A kettle's 1,500 W heating tube lies under a stainless floor 0.5 mm thick, and this part between them has to share out the heat so that the water boils evenly. Measured from the jug's axis, the tube touches it along a flat 6 mm wide, on a 44 mm radius and over 290 degrees, while the floor's underside is flat out to 60 mm. Four M4 studs on a 30 mm radius, at 0, 90, 120 and 240 degrees, carry the electrical control and an earth lead, and the control's thermostats press on the middle, within 21 mm of the axis, to sense a dry jug; 200,000 a year are needed.

On the tube's flat alone, 6 × 223 mm, 1,500 W would make 112 W/cm², near the point where steam blankets the surface. I use a disc of aluminium 3003, 2 mm thick. If the water side takes 1 W/cm² per kelvin, heat spreads about √(160 × 0.002 / 10,000) = 5.7 mm to either side of the flat. The hot strip becomes some 17 mm wide and the load falls to about 39 W/cm².

The flat ends 47 mm from the axis, so the useful heat reaches to about 53 mm. A diameter of 112 mm covers that and stays on the flat of the floor.

The sheet comes clad with brazing filler, and floor, disc and tube are joined in one furnace run. The disc is therefore plain and flat, blanked and pierced in one stroke, with four 4 mm holes into which the studs are pressed.

CAD program (FreeCAD, mm):

```python
"""Spreader."""

from math import cos, radians, sin

import FreeCAD as App
import Part
from FreeCAD import Vector

SPREADER_D, SPREADER_T, STUD_R, STUD_D = 112, 2, 30, 4
STUD_ANGLES = (0, 120, 240, 90)  # three for the electrical control, and the earth stud


def polar(r, angle):
    return Vector(r * cos(radians(angle)), r * sin(radians(angle)), 0)


disc = Part.makeCylinder(SPREADER_D / 2, SPREADER_T)
holes = [Part.makeCylinder(STUD_D / 2, SPREADER_T, polar(STUD_R, a)) for a in STUD_ANGLES]
result = disc.cut(holes)
Part.show(result)
```
